Inside a robot's forearm, one hollow shaft carries the drive for the wrist's bend. A second, 12 mm shaft turns inside it at its own speed and must not touch it.

Measure from the front face of the front bearing, forward positive:

- mitre gear with two shims, bore 20 mm: 0 to 15.5 mm
- front bearing 25 × 52 × 15, which locates the shaft: −15 to 0
- rear bearing 25 × 37 × 7, whose outer ring slides in its housing: −211 to −204
- another gear's 28 mm bore, turning at a different speed, which the shaft passes through: −289 to −275
- spur wheel, bore 20 mm: −305 to −291, fitted last, from the rear

Both gears have 3 mm keyways. The motor can put at most 5.3 N m into it, and speed peaks at about 3,500 rpm. It runs in grease. Yearly need: 1,000.

The inner shaft decides the blank. Drawn 42CrMo4 tube, 28 × 7 mm, has a 14 mm bore that can stay as delivered: it leaves 1 mm all round the 12 mm shaft. No deep drilling is needed. Only the ends are turned, and the seats ground.

The middle stays at 28 mm and gives both bearings their shoulder. The journals are 25 mm. Toward the rear the tube drops to 24 mm, which clears the other gear's bore by 2 mm a side, and then to 20 mm for the spur wheel.

A circlip holds the rear bearing against its shoulder. Two more hold the gears, so each part goes on from its own end without threads.

Strength isn't the limit: in the 20 mm ends, 5.3 N m gives 5,300 / 1,194 = 4.4 MPa. The thin spot is under the key seats. They are 1.8 mm deep in a 3 mm wall, so 1.2 mm remains. Total length is 328 mm.

The part in CadQuery (millimetres):

```python
"""Axis 5 drive tube, along z from its rear end at z = 0, forward positive. The front bearing's front face is at z = 309."""

import cadquery as cq

FOREARM_LENGTH = 805
KEYWAY = {3: (1.8, 1.4), 5: (3, 2.3), 6: (3.5, 2.8)}  # DIN 6885: depth in shaft and hub
BEARINGS = {"6805": (25, 37, 7)}  # with two rubber seals
LEAD_IN = 0.5
JOURNAL = 0.005
CIRCLIP_20, CIRCLIP_25 = 19, 23.9  # groove diameters
CIRCLIP_SLOT = 1.3
WAVE_4_OUT = 25


ELBOW_FRONT = 260
WAVE_4_SEAT = 93
WHEEL_Z = {4: 44, 5: 28, 6: 10}  # rear faces of the three spur wheels
MITRE_FRONT = 17
MITRE_BACK = 32
SHIM = 0.5  # behind each mitre gear; picked from 0.1 to 1 at assembly, for 0.05 to 0.1 of backlash
CROSS_X = {5: -180, 6: -170}  # the shafts that the mitre gears drive, from the wrist centre
HUB_L = MITRE_BACK - MITRE_FRONT
WRIST_KEY = (3, 10)
FORK_Z = FOREARM_LENGTH - ELBOW_FRONT  # the wrist centre, from the same zero as WHEEL_Z
TUBE_START, TUBE_GEAR = WHEEL_Z[5] - 4, FORK_Z + CROSS_X[5] - MITRE_BACK
TUBE_SEAT = TUBE_GEAR - TUBE_START
TUBE_BEARING = WAVE_4_SEAT + WAVE_4_OUT + 4
TUBE_JOURNAL = TUBE_BEARING - TUBE_START
TUBE_BORE = 14  # of the bought tube, left unmachined; the axis 6 shaft runs clear inside it
TUBE_LENGTH = TUBE_SEAT + HUB_L + 4
DRIVE_TUBE = [  # diameter and front end of each turned step
    (19.99, 18),
    (24, TUBE_JOURNAL - 4),
    (25 + JOURNAL, TUBE_JOURNAL + BEARINGS["6805"][2]),
    (28, TUBE_SEAT - 15),
    (25 + JOURNAL, TUBE_SEAT),
    (19.99, TUBE_LENGTH),
]
GROOVES = [  # diameter and rear face
    (CIRCLIP_20, 4 - CIRCLIP_SLOT),
    (CIRCLIP_25, TUBE_JOURNAL - CIRCLIP_SLOT),
    (CIRCLIP_20, TUBE_SEAT + HUB_L + SHIM),
]
DRIVE_TUBE_KEYS = (11, TUBE_SEAT + HUB_L / 2)


def contour(steps, edge=LEAD_IN):
    """Points (r, z) along turned steps, with a chamfer on every outer corner."""
    points, z0 = [], 0
    for k, (d, z1) in enumerate(steps):
        for z, j, way in ((z0, k - 1, 1), (z1, k + 1, -1)):
            drop = (d - steps[j][0]) / 2 if 0 <= j < len(steps) else 2 * edge
            deep = min(edge, 0.6 * drop)
            if deep > 0.1:
                points += [(d / 2 - deep, z), (d / 2, z + way * deep)][::way]
            else:
                points.append((d / 2, z))
        z0 = z1
    return points


tube = (
    cq.Workplane("XZ")
    .polyline([*contour(DRIVE_TUBE), (TUBE_BORE / 2, TUBE_LENGTH), (TUBE_BORE / 2, 0)])
    .close()
    .revolve(360, (0, 0, 0), (0, 1, 0))
)

for d, z in GROOVES:
    tube = tube.cut(cq.Workplane("XY", origin=(0, 0, z)).circle(d).circle(d / 2).extrude(CIRCLIP_SLOT))

# Key seats along the shaft, on its +x side
width, length = WRIST_KEY
keyseats = (
    cq.Workplane("YZ", origin=(20 / 2 - KEYWAY[width][0], 0, 0))
    .pushPoints([(0, z) for z in DRIVE_TUBE_KEYS])
    .slot2D(length, width, 90)
    .extrude(width)
)

result = tube.cut(keyseats)
```
